A toy radar dish is an open bowl: two crossed ribs under a flat ring. This rib also carries the whole dish on its tilt pivot.

From the pivot's centre, with the dish facing up:

- Fitting: a plastic eye 5 mm across; the rib is clamped flat against its end by an ST2.2 screw, with a curved spring washer 5 mm across under its head, and must turn on it when pushed.
- Ring: underside 17.2 mm up, 3 mm thick, with slots 4 x 3 mm centred 18.5 mm to each side.
- Second rib: 3 mm thick, crosses at right angles above the pivot and slides on from above. Where they cross it is solid from 6.65 to 8.8 mm up and slotted below that.
- Tilt: at least 40° either way.

A thumb may press the dish down with 40 N. It is pressed together without glue, 20,000 times a year.

Crossed ribs that slide together call for flat stock, and 3 mm plywood from the laser fits the ring's slots directly.

The rib is a bow, 4.3 mm deep, with an outer radius of 23.7 mm centred 28.2 mm above the pivot. That gives the bowl its curve and brings the ends out under the ring's slots. There, tabs 4.1 mm long press into the 4 mm slots, and one slit in each lets it spring.

At the crossing, a slot 3 mm wide is open from the top down to 6.65 mm. Each rib thus keeps half the bow's depth.

Below the bow, a lug 6 mm wide reaches down to the pivot. Its hole is 2.4 mm, so the screw turns freely in the wood and clamps it against the eye. That friction holds the tilt. Under the thumb the bow sees 20 x 15.5 / 9.2 = 34 MPa beside the lug, to be tested.

CAD program (CadQuery, mm):

```python
"""Main rib, drawn flat: the origin is the pivot's centre, and the dish faces +y."""

import cadquery as cq

PLY = 3
GRIP = 0.1  # a tab is this much longer than its slot, set on a trial joint for each batch of sheets
LEAD_IN = 0.4  # chamfer on a tab's tip
SLIT = 0.3
NICK = 1.2  # a short cut into the edge marks each place where a piece breaks out of the kit's sheet
SCREW_HOLE = 2.4
RIB_CENTRE = 28.2  # over the dish's pivot
RIB_OUTER_R, RIB_INNER_R = 23.7, 19.4
RIB_TOP = 17.2
RIB_LAP = RIB_CENTRE - (RIB_OUTER_R + RIB_INNER_R) / 2
RIB_TAB, RIB_TAB_R = 4, 18.5
RIB_LUG_W = 6
RIB_NICK_ANGLE = 35  # from the bottom of the bow
ABOVE = (True, False, False)


def tab(length):
    """A tab that rises from y = 0 through one thickness of plywood."""
    half = (length + GRIP) / 2
    return (
        cq.Workplane("XY")
        .polyline([
            (-half, 0),
            (half, 0),
            (half, PLY - LEAD_IN),
            (half - LEAD_IN, PLY),
            (-half + LEAD_IN, PLY),
            (-half, PLY - LEAD_IN),
        ])
        .close()
        .extrude(PLY)
    )


def rib():
    """The bow that both ribs of the dish share, over the dish's pivot."""
    nick = (
        cq.Workplane("XY", origin=(0, RIB_CENTRE, 0))
        .transformed(rotate=(0, 0, RIB_NICK_ANGLE - 90))
        .center(RIB_OUTER_R, 0)
        .rect(2 * NICK, SLIT)
        .extrude(PLY)
    )
    bow = (
        cq.Workplane("XY", origin=(0, RIB_CENTRE, 0))
        .circle(RIB_OUTER_R)
        .circle(RIB_INNER_R)
        .extrude(PLY)
        .cut(nick)
        .intersect(cq.Workplane("XY").box(2 * RIB_OUTER_R, RIB_TOP, PLY, centered=ABOVE))
    )
    slit = cq.Workplane("XY").box(SLIT, 2 * PLY, PLY, centered=ABOVE)
    for x in (-RIB_TAB_R, RIB_TAB_R):
        bow = bow.union(tab(RIB_TAB).translate((x, RIB_TOP, 0)))
        bow = bow.cut(slit.translate((x, RIB_TOP - 0.5, 0)))
    return bow


main = (
    rib()
    .union(cq.Workplane("XY").box(RIB_LUG_W, RIB_LAP, PLY, centered=ABOVE))
    .union(cq.Workplane("XY").circle(RIB_LUG_W / 2).extrude(PLY))
    .cut(cq.Workplane("XY").circle(SCREW_HOLE / 2).extrude(PLY))
    .cut(cq.Workplane("XY", origin=(0, RIB_LAP, 0)).box(PLY, RIB_TOP, PLY, centered=ABOVE))
)

result = main
```
